- Front door of a robot's control cabinet. It gives access to the drives and lets warm air out.
- Opening: 520 wide x 550 mm high, closed flush with the frame. Positions are from its middle, seen from outside.
- Hinges on the right: M5 screws at x 243, y ±177 and ±209.
- Lock at x -212, y 5; its body is 21.4 x 99.4 mm. Its cam pulls against a keeper 15.5 mm behind the door's front.
- Two rubber buffers at x -247, y ±240 press on the door's back.
- An earth stud is welded on the back at x 170, y -225.
- At least 20 cm² of air outlet in the upper two thirds, shielded from falling drops and chips.
- Opened by hand, in oil mist. 300 a year.

The air outlet decides the process. Hooded louvres can be formed on a turret punch press, which also cuts the holes and corners in the same clamping. A press brake then folds the edges. The sheet is 1.5 mm DC01, soft enough to draw the hoods.

There are 25 louvres in five rows of five, centred 99 mm above the middle. Each is 36 mm long and opens downward, about 3.5 mm high. Together they give 25 x 3.5 x 30 mm, or 26 cm², and drops run off over them.

The door measures 516 x 546 mm, which leaves 2 mm all round for hinge play. A 15 mm return on every edge stiffens it and ends 0.5 mm in front of the keeper. The corners stay open, so no welding is needed. The lock has a 22 x 100 mm window, and the hinges have four 5.5 mm holes.

CAD program (build123d, mm):

```python
"""Door."""

from functools import cache
from build123d import *

CABINET_W = 600
CABINET_H = 930
CLEARANCE = {3: 3.4, 4: 4.5, 5: 5.5, 6: 6.6, 8: 9, 10: 11, 12: 13.5, 16: 17.5}
TUBE = 40
TOP_T = 10
BAY_W = CABINET_W - 2 * TUBE
BAY_TOP = CABINET_H - TOP_T - TUBE
CONNECTOR_TOP = 290
DOOR_BOTTOM = CONNECTOR_TOP + TUBE
SHEET = 1.5
SHEET_R = 1.5
RETURN = 15
DOOR_GAP = 2
LOUVRE, LOUVRE_PITCH, LOUVRE_COUNT, LOUVRE_Z = (36, 11, 5), (63, 55), 5, 704
HINGE_SPAN = 386
HINGE_SCREWS = (17, 16)
LOCK_Y = -212
LOCK_Z = 610
LOCK_CUT = (22, 100)
DOWN = (Align.CENTER, Align.CENTER, Align.MAX)


def near(z, x=0, y=0):
    """A face that looks along +z."""
    return Pos(x, y, z)


def at(face, points):
    return [face * Pos(*p) for p in points]


@cache
def turned(*outline):
    """The solid that an outline of (radius, z) sweeps about z."""
    with BuildPart() as solid:
        with BuildSketch(Plane.XZ):
            with BuildLine():
                Polyline(*outline, close=True)
            make_face()
        revolve(axis=Axis.Z)
    return solid.part


def bore(places, d, depth, lead=0):
    """Flat-bottomed bores, with a lead-in chamfer if asked."""
    mouth = ((d / 2 + lead, 0), (d / 2, -lead)) if lead else ((d / 2, 0),)
    with Locations(*places):
        add(turned((0, 0), *mouth, (d / 2, -depth), (0, -depth)), mode=Mode.SUBTRACT)


def strip(plane, points, thick, radius):
    """The section of a bent sheet, from the corners of its middle line."""
    with BuildSketch(plane) as section:
        with BuildLine():
            FilletPolyline(*points, radius=radius + thick / 2)
        trace(line_width=thick)
    return section.sketch


DOOR_W, DOOR_H, DOOR_Z = BAY_W - 2 * DOOR_GAP, BAY_TOP - DOOR_BOTTOM - 2 * DOOR_GAP, (BAY_TOP + DOOR_BOTTOM) / 2
HINGE_HOLES = [(HINGE_SCREWS[0], (a * HINGE_SPAN + b * 2 * HINGE_SCREWS[1]) / 2) for a in (-1, 1) for b in (-1, 1)]  # from the pin and the door's middle


def channel(plane, across, deep=RETURN):
    half, mid = (across - SHEET) / 2, -SHEET / 2
    return strip(plane, [(-half, -deep), (-half, mid), (half, mid), (half, -deep)], SHEET, SHEET_R)


DOOR_FLAT = (DOOR_W - 2 * (SHEET + SHEET_R), DOOR_H - 2 * (SHEET + SHEET_R))
DOOR_HINGE_HOLES = [(BAY_W / 2 - x, y) for x, y in HINGE_HOLES]


@cache
def louvre():
    long, wide, high = LOUVRE
    with BuildPart() as hood:
        with BuildSketch(Plane.YZ):
            Polygon((-wide / 2, 0), (wide / 2, 0), (-wide / 2, high), align=None)
        extrude(amount=long / 2, both=True)
        with BuildSketch(Plane.XZ):
            Polygon((-long / 2, 0), (long / 2, 0), (long / 2 - high, high), (high - long / 2, high), align=None)
        extrude(amount=wide, both=True, mode=Mode.INTERSECT)
    return hood.part


def door_tray():
    with BuildPart() as tray:
        extrude(channel(Plane.YZ, DOOR_H), amount=DOOR_FLAT[0] / 2, both=True)
        extrude(channel(Plane.XZ, DOOR_W), amount=DOOR_FLAT[1] / 2, both=True)
    return tray.part


with BuildPart() as door:
    add(door_tray())
    for z, mode in ((0, Mode.ADD), (-SHEET, Mode.SUBTRACT)):
        with Locations((0, LOUVRE_Z - DOOR_Z, z)):
            with GridLocations(*LOUVRE_PITCH, LOUVRE_COUNT, LOUVRE_COUNT):
                add(louvre(), mode=mode)
    with Locations((LOCK_Y, LOCK_Z - DOOR_Z)):
        Box(*LOCK_CUT, SHEET, align=DOWN, mode=Mode.SUBTRACT)
    bore(at(near(0), DOOR_HINGE_HOLES), CLEARANCE[5], SHEET)

result = door.part
```
